Between the mouth of a motor's connector elbow and the connector frame screwed to it, water must be kept out to IP65, in halls with oil mist and up to 40 °C. The mouth is a flat face with an opening 30 by 38 mm, corners 7, and ends 25.1 mm below the opening's centre; four M3 screws sit at (±14.5, ±21.5) from its centre, each in a round metal pad of 5.4 mm that holds the two faces 0.8 mm apart, inside bosses of 4.4 mm radius at the joint. 2,500 a year.

The pads fix the gap at 0.8 mm, so a 1 mm sheet is squeezed by a fifth however hard the screws are drawn. NBR stands the oil mist. A flat outline is cut with a steel-rule die, which costs little at this volume.

The narrow place is between opening and screw. If the gasket copied the mouth's opening, only 1.7 mm of rubber would remain there. I make its opening 30 by 36 with corners of 8, which leaves 2.9 mm and still lets the leads pass. Only 1.7 mm of that is squeezed, as the rest hangs over the mouth's opening: the smaller opening makes the strip of rubber stronger, but the seal no wider.

The screw holes are 5.6 mm, 0.1 clear of the pads all round, so that no rubber is caught on top of a pad and lifts the joint. Outside each hole 2 mm of rubber remains, which gives an outline of 38.6 by 52.6 mm. It stands out 0.4 mm past the bosses and 1.2 mm past the mouth's lower edge, so that below the lower holes only 0.8 mm is squeezed; the seal rests on the strip between hole and opening. The holes also locate the gasket during assembly.

CAD program (build123d, mm):

```python
"""Frame gasket."""

from build123d import *

def corners(x, y):
    return [(x, y), (-x, y), (-x, -y), (x, -y)]


GASKET_T = 1
FRAME_PAD_R = 2.7
GASKET_OPENING = (30, 36, 8)
FRAME_SCREWS = corners(14.5, 21.5)


def frame_gasket_section():
    with BuildSketch() as sketch:
        RectangleRounded(2 * (FRAME_SCREWS[0][0] + 4.8), 2 * (FRAME_SCREWS[0][1] + 4.8), 4.5)
        RectangleRounded(*GASKET_OPENING, mode=Mode.SUBTRACT)
        with Locations(*FRAME_SCREWS):
            Circle(FRAME_PAD_R + 0.1, mode=Mode.SUBTRACT)
    return sketch.sketch


with BuildPart() as part:
    extrude(frame_gasket_section(), GASKET_T)

result = part.part
```
